Behind a switch's mounting plate sits a housing for the click mechanism. Datum: its front face, z = 0, on the shaft's axis; the first deck starts at z = 9.5.

- Plate: covers the front. It has sockets Ø6.2 x 1.2 at x = ±15.3, with a 2.9 screw through each.
- Star wheel: z 0.15 to 8.15, then a hub Ø9.6 to 9.35, to be carried here.
- Two slides, above and below: 21.2 wide, 8 thick. At rest they reach y = 11, and 12.5 within x = ±3.55. They move out 1.8.
- Springs: two a slide, Ø5.4, at x = ±6.5, seated at y = 15.2, 23 N each at most.
- Deck: four grooves, |x| 9.65 to 17.9, |y| 4.45 to 5.55, 1.5 deep. Its side channels, 6.9 wide and open out to x = ±19, need covering.

The panel screws' tips leave a free radius of 23. 100,000 a year.

Everything inside goes in from the front, so the housing is a cup that moulds in one straight pull. PA6-GF30 V0 keeps the spring seats stiff.

The slides' room is 21.65 wide and 8.3 deep. A narrower bay lets their middles move out, and the spring seats lie at 15.2 mm. With an outside diameter of 37.5, about 2.3 mm of wall stands behind each spring's axis, against 23 N. It thins to 0.8 mm at the seats' outer corners, where the floor still holds it along its rear edge.

The floor is 1.2 mm thick, and its Ø9.8 hole is the wheel's bearing. Spigots Ø6 x 1.2 at the front locate the plate, with 3.4 mm screw holes through them. At the rear, four tongues, 0.9 thick and 0.85 high, enter the deck's grooves. Two ears, 8.6 wide and 1.2 thick, reach out to 19 mm and close the side channels.

Corings beside the slides' room keep the walls around them near 1.8 mm.

CAD program (FreeCAD, mm):

```python
"""Detent housing."""

from math import acos, asin, cos, degrees, radians, sin, tan
import FreeCAD as App
import Part
from FreeCAD import Vector

DRAFT = 0.6  # degrees, on moulded walls
LEAN = tan(radians(DRAFT))
PLAY = 0.15  # a side, in bearings, and between moulded walls and what they hold
SLIP = 0.1  # a side, in seats and in the shaft's bearings
LEAD_IN = 0.3  # on ends that are plugged in
WALL, CORE_R = 1.8, 0.6
NECK_D, NECK_L, EAR_W, EAR_T = 37.5, 9.5, 8.6, 1.2
WHEEL_T = 8
DETENT_DEPTH = WHEEL_T + 2 * PLAY
SLIDE_W = 21.2
SLIDE_SEAT = 8.5
SLIDE_TOP = 11
SLIDE_BACK = 12.5
SLIDE_TRAVEL = 1.9
DETENT_X = 6.5
DETENT_SEAT = 15.2
DETENT_SPRING = dict(wire=0.7, outer=5.4, active_coils=3.4, free_length=8.3, fitted_length=DETENT_SEAT - SLIDE_SEAT)
BODY_W = 38
SKIN = 1.1
POCKET_X = 9.5
TONGUE_T, TONGUE_H = 0.9, 0.85
TIE_X = 15.3
TIE_HOLE = 3.2
TIE_BOSS = 6
SPIGOT_H = 1.2
CAM_HUB = 9.6
FOOT_Y = 4.6
WING_Y = FOOT_Y - PLAY
UP = Vector(0, 0, 1)


def drafted_round(radius, start, end, x=0):
    """A round prism from z = start to z = end, which narrows toward the end."""
    length = abs(end - start)
    return Part.makeCone(radius, radius - length * LEAN, length, Vector(x, 0, start), Vector(0, 0, end - start))


def drafted_box(width, depth, height):
    """A centred box from z = 0 up to z = height, which narrows toward the top."""
    outlines = []
    for z in (0, height):
        x, y = width / 2 - z * LEAN, depth / 2 - z * LEAN
        corners = [Vector(-x, -y, z), Vector(x, -y, z), Vector(x, y, z), Vector(-x, y, z)]
        outlines.append(Part.makePolygon(corners + corners[:1]))
    return Part.makeLoft(outlines, True, True)


def quarters(shape):
    """A shape and its mirror images about both axes."""
    pair = [shape, shape.mirror(Vector(0, 0, 0), Vector(1, 0, 0))]
    return pair + [s.mirror(Vector(0, 0, 0), Vector(0, 1, 0)) for s in pair]


def tongues():
    x0, x1 = POCKET_X + 2 * PLAY, BODY_W / 2 - SKIN - PLAY
    return quarters(Part.makeBox(x1 - x0, TONGUE_T, TONGUE_H, Vector(x0, WING_Y + SLIP, NECK_L)))


def coring_outline(z):
    """The outline of one coring at height z; its corners' centres stay in place as it narrows."""
    r = CORE_R - z * LEAN
    x = SLIDE_W / 2 + WALL + CORE_R
    y = TIE_HOLE / 2 + WALL + CORE_R
    reach = NECK_D / 2 - WALL - CORE_R
    low, high = asin(y / reach), acos(x / reach)
    inner = Vector(x, y, z)
    right = Vector(reach * cos(low), y, z)
    back = Vector(x, reach * sin(high), z)
    return Part.Wire([
        Part.makeCircle(r, inner, UP, 180, 270),
        Part.makeLine(inner + Vector(0, -r, 0), right + Vector(0, -r, 0)),
        Part.makeCircle(r, right, UP, -90, degrees(low)),
        Part.makeCircle(reach + r, Vector(0, 0, z), UP, degrees(low), degrees(high)),
        Part.makeCircle(r, back, UP, degrees(high), 180),
        Part.makeLine(back + Vector(-r, 0, 0), inner + Vector(-r, 0, 0)),
    ])


spring_d = DETENT_SPRING["outer"]
neck = drafted_round(NECK_D / 2, NECK_L, 0)
ears = Part.makeBox(BODY_W, EAR_W, EAR_T, Vector(-BODY_W / 2, -EAR_W / 2, NECK_L - EAR_T))
spigots = [Part.makeCylinder(TIE_BOSS / 2, SPIGOT_H, Vector(x, 0, -SPIGOT_H)) for x in (-TIE_X, TIE_X)]
housing = neck.multiFuse([ears] + tongues() + spigots).removeSplitter()
housing = housing.makeChamfer(LEAD_IN, [e for e in housing.Edges if e.CenterOfMass.z < -SPIGOT_H + 0.01])

# Room for wheel, slides and springs, and corings beside it
rooms = [
    drafted_box(SLIDE_W + 3 * PLAY, 2 * (SLIDE_TOP + SLIDE_TRAVEL + PLAY), DETENT_DEPTH),
    drafted_box(2 * DETENT_X - spring_d, 2 * (SLIDE_BACK + SLIDE_TRAVEL + PLAY), DETENT_DEPTH),
]
seats = drafted_box(
    2 * (DETENT_X + PLAY) + spring_d,
    2 * DETENT_SEAT + DETENT_DEPTH * LEAN,
    (DETENT_DEPTH + spring_d) / 2 + PLAY,
)
corings = quarters(Part.makeLoft([coring_outline(0), coring_outline(NECK_L - WALL)], True, True))
bearing = drafted_round(CAM_HUB / 2 + SLIP, DETENT_DEPTH, NECK_L)
holes = [drafted_round(TIE_HOLE / 2 + SLIP, -SPIGOT_H, NECK_L, x) for x in (-TIE_X, TIE_X)]
for room in rooms + [seats] + corings + [bearing] + holes:
    housing = housing.cut(room)

result = housing.removeSplitter()
Part.show(result)
```
